- Job: a disposable cone that carries up to 200 µL of sample on an air-cushion pipette. Datum: its top face, depths downward.
- Pipette nose: 4.75 mm across at its end, 7 mm deep when seated, widening 0.07 mm per mm upward. The joint is airtight and takes at most 40 N to mount, 30 N to eject.
- Ejector: pushes down on the top face.
- Rack: rests on the edge of a 5.8 mm hole, which also carries the mounting push; neighbours at 9 mm pitch.
- At least 30 mm must enter a 5 mm opening; length up to 60 mm, mass up to 0.3 g.
- At least 2 mm of air between liquid and nose; 200 µL of water drawn in 1 s at up to 4 kPa.
- Liquid visible, with marks at 10, 50 and 100 µL.
- Steam at 121 °C; water, ethanol, dilute bleach.
- 200 million a year.

Steam and a springy push fit point to polypropylene, clear enough in thin walls to show the liquid. At this volume it is injection moulded in one shot, so the outside widens towards the mouth and leaves a seamless cavity.

Pressing on the whole nose would take too much force. Three rings near the mouth grip it instead, with 0.04 mm of press on the diameter, and the wall just touches the nose's end to steady it. The rim flares to 7.3 mm for the ejector and still clears its neighbours.

Six ribs, 6.25 mm across their ends, stand on the rack hole. A solid collar that wide would break the mass limit. The rib ends may dent under the mounting push, away from seal and sample.

Below them a 34.1 mm barrel gives the reach. A full charge stands 38 mm above the point, 5.5 mm short of the nose. The 0.4 mm orifice needs about 2.5 kPa; at 0.3 mm it would exceed the limit.

The part in CadQuery (millimetres):

```python
"""Tip. The origin is at the point and Z runs up to the mouth; depths count down from the top face, at Z = LENGTH."""

import cadquery as cq
import math

LENGTH = 50.5
RIM_D, RIM_LAND, FLARE_DEPTH = 7.3, 0.15, 0.9
COLLAR_D = 6.55
NECK_D, NECK_DEPTH = 6.5, 2.2  # where the ribs grow out of the collar
SHOULDER_D, SHOULDER_DEPTH = 5.1, 16.4
BARREL_D = 4.7
BEVEL_D, BEVEL_H = 1.3, 2.6
POINT_D = 0.8
ROOT_R = 0.12  # inside corners at the ribs and the shoulder
NECK_Z, SHOULDER_Z = LENGTH - NECK_DEPTH, LENGTH - SHOULDER_DEPTH
RIBS, RIB_END_D = 6, 6.25
RIB_TOP_W, RIB_END_W = 0.7, 0.45
SOCKET_D, SOCKET_TAPER, SOCKET_DEPTH = 5.2, 0.07, 10
LEAD_IN_D, LEAD_IN_DEPTH = 5.7, 0.6
SEAL_RINGS = (1.0, 1.6, 2.2)  # depths
RELIEF, RELIEF_DEPTH = 0.05, 2.5
DEEP_RINGS = ((7.8, 0.03), (9.7, 0.05))  # depth and height; they seal on the slimmer noses of other makes
RING_R = 0.6  # section of the rings
SHOULDER_BORE, BEVEL_BORE = 3.8, 0.8
ORIFICE_D = 0.4
MARKS_UL = (10, 50, 100)
BAND_W, BAND_H = 0.4, 0.05
FAINT_W, FAINT_H = 0.2, 0.03  # the band at the top of the bevel
BAND_RAMP = 0.1  # on each band's upper edge, so that it strips from the mould
DROP_R, DROP_DEPTH, DROP_TAIL = 0.3, 2.9, 0.65
DROP_H, DROP_SLOPE = 0.1, 45  # it rises from inside the wall to the neck's diameter
DROP_Y, DROP_Z = DROP_H - NECK_D / 2, LENGTH - DROP_DEPTH


def socket_d(depth):
    return SOCKET_D - SOCKET_TAPER * depth


def barrel_d(z):
    if z < BEVEL_H:
        return POINT_D + (BEVEL_D - POINT_D) * z / BEVEL_H
    return BEVEL_D + (BARREL_D - BEVEL_D) * (z - BEVEL_H) / (SHOULDER_Z - BEVEL_H)


def level(microlitres):
    """Height to which this volume fills the barrel."""
    taper = (SHOULDER_BORE - BEVEL_BORE) / (SHOULDER_Z - BEVEL_H)
    in_bevel = math.pi / 12 * BEVEL_H * (ORIFICE_D**2 + ORIFICE_D * BEVEL_BORE + BEVEL_BORE**2)
    bore = (BEVEL_BORE**3 + 12 / math.pi * taper * (microlitres - in_bevel)) ** (1 / 3)
    return BEVEL_H + (bore - BEVEL_BORE) / taper


def half_section(*steps):
    """Outline from the axis out through (diameter, height) steps and back to the axis."""
    points = [(0, steps[0][1]), *[(d / 2, z) for d, z in steps], (0, steps[-1][1])]
    return cq.Workplane("XZ").polyline(points).close()


def bore():
    """The open passage from orifice to mouth."""
    passage = half_section(
        (ORIFICE_D, 0),
        (BEVEL_BORE, BEVEL_H),
        (SHOULDER_BORE, SHOULDER_Z),
        (socket_d(SOCKET_DEPTH), LENGTH - SOCKET_DEPTH),
        (socket_d(RELIEF_DEPTH) + 2 * RELIEF, LENGTH - RELIEF_DEPTH),
        (socket_d(LEAD_IN_DEPTH) + 2 * RELIEF, LENGTH - LEAD_IN_DEPTH),
        (LEAD_IN_D, LENGTH),
    ).revolve()
    for depth, height in [*[(depth, 0) for depth in SEAL_RINGS], *DEEP_RINGS]:
        ring = (
            cq.Workplane("XZ")
            .moveTo(socket_d(depth) / 2 - height + RING_R, LENGTH - depth)
            .circle(RING_R)
            .revolve()
        )
        passage = passage.cut(ring)
    return passage


def gate_section(size=1):
    """Outline of the gate mark, a drop with its point down."""
    # The tail's sides meet the circle at this angle below the horizontal
    angle = 2 * math.atan2(DROP_R, DROP_TAIL)
    x, y = size * DROP_R * math.cos(angle), -size * DROP_R * math.sin(angle)
    return (
        cq.Workplane("XZ", origin=(0, DROP_Y, DROP_Z))
        .moveTo(0, -size * DROP_TAIL)
        .lineTo(x, y)
        .threePointArc((0, size * DROP_R), (-x, y))
        .close()
    )


# Collar wall with its ribs, which are rounded at the root and trimmed to a cone
tip = half_section((SHOULDER_D, SHOULDER_Z), (NECK_D, NECK_Z)).revolve()
for k in range(RIBS // 2):
    rib = (
        cq.Workplane("XY", origin=(0, 0, SHOULDER_Z))
        .rect(RIM_D, RIB_END_W)
        .workplane(offset=NECK_Z - SHOULDER_Z)
        .rect(RIM_D, RIB_TOP_W)
        .loft()
        .rotate((0, 0, 0), (0, 0, 1), k * 360 / RIBS)
    )
    tip = tip.union(rib)
tip = tip.edges("%HYPERBOLA").fillet(ROOT_R)
tip = tip.intersect(half_section((RIB_END_D, SHOULDER_Z), (NECK_D, NECK_Z)).revolve())

# Flared rim
tip = tip.union(
    half_section(
        (NECK_D, NECK_Z), (COLLAR_D, LENGTH - FLARE_DEPTH), (RIM_D, LENGTH - RIM_LAND), (RIM_D, LENGTH)
    ).revolve()
)

# Barrel with its bevelled point and graduations
steps = [(POINT_D, 0)]
for z, width, height in [(BEVEL_H, FAINT_W, FAINT_H), *[(level(ul), BAND_W, BAND_H) for ul in MARKS_UL]]:
    crest, top = barrel_d(z) + 2 * height, z + width / 2
    steps += [
        (barrel_d(top - width), top - width),
        (crest, top - width),
        (crest, top - BAND_RAMP),
        (barrel_d(top), top),
    ]
steps.append((BARREL_D, SHOULDER_Z))
tip = tip.union(half_section(*steps).revolve())
tip = (
    tip.edges("%CIRCLE")
    .filter(lambda edge: abs(edge.radius() - BARREL_D / 2) < 1e-4)
    .fillet(ROOT_R)
)

# Gate mark
tip = tip.union(gate_section().extrude(DROP_H, taper=DROP_SLOPE))

result = tip.cut(bore())
```
